Four long M6 screws hold a servo motor together from end to end. Measured from under the head, each passes 48 mm of rear shield, 78 mm of steel stator pack and 22 mm of plain hole in the front shield. Then comes an M6 thread in aluminium, 16 mm deep, in which the tip must stop at least 3 mm short of the end. The holes are 6.6 mm or wider. The head sits in a pocket 11.2 mm across and 8 deep, and must not stand out of it.

The screws stand 77 mm from the motor's axis. Between them they must pass 55 N·m by friction at the joints. They must also keep the front joint closed when 530 N pushes sideways, 117 mm behind it. Warm, with some coolant splash. 48,000 a year.

The grip up to the thread is 48 + 78 + 22 = 148 mm. A length of 160 mm puts 12 mm of screw into the aluminium, twice its diameter, and stops 4 mm short of the end. Cap screws are not stocked that long in M6, so we head our own from 23MnB4, roll the thread and harden to class 8.8.

At 6 N·m each screw pulls about 5,000 N, or 250 MPa in the thread, well below the 640 MPa yield. Four of them, with friction of 0.15 at about 75 mm, hold some 225 N·m. The sideways push makes 62 N·m at the front joint, only a few hundred newtons per screw.

The head is 10 mm across and 6 high with a 5 mm hexagon, so it sits 2 mm below the pocket's edge. The shank stays at 5.35 mm, the size on which the thread is rolled, and the thread covers the last 20 mm.

The model, in FreeCAD:

```python
"""Tie screw. Longer than M6 cap screws are stocked; its shank stays at the size on which the thread is rolled."""

import math

import FreeCAD as App
import Part
from FreeCAD import Vector

TIE_L = 160
TIE_SHANK, TIE_THREAD_L = 5.35, 20
CAP_HEADS, SOCKET_DEPTH = {2.5: (4.5, 2), 4: (7, 3), 5: (8.5, 4), 6: (10, 5), 8: (13, 6)}, 0.55  # ISO 4762: head and key


def spun(corners):
    """A solid of revolution about z through corners (r, z)."""
    points = [Vector(r, 0, z) for r, z in corners]
    face = Part.Face(Part.makePolygon(points + points[:1]))
    return face.revolve(Vector(0, 0, 0), Vector(0, 0, 1), 360)


def cap_screw(thread, length, shank, thread_length):
    """ISO 4762."""
    head, key = CAP_HEADS[thread]
    r, edge = thread / 2, thread / 10
    screw = spun([
        (0, -length),
        (r - edge, -length),
        (r, edge - length),
        (r, thread_length - length),
        (shank / 2, thread_length - length),
        (shank / 2, 0),
        (head / 2, 0),
        (head / 2, thread - edge),
        (head / 2 - edge, thread),
        (0, thread),
    ])
    corner = key / 2 / math.cos(math.pi / 6)
    points = [
        Vector(corner * math.cos(i * math.pi / 3), corner * math.sin(i * math.pi / 3), thread)
        for i in range(6)
    ]
    hexagon = Part.Face(Part.makePolygon(points + points[:1]))
    return screw.cut(hexagon.extrude(Vector(0, 0, -SOCKET_DEPTH * thread)))


result = cap_screw(6, TIE_L, TIE_SHANK, TIE_THREAD_L)
Part.show(result)
```
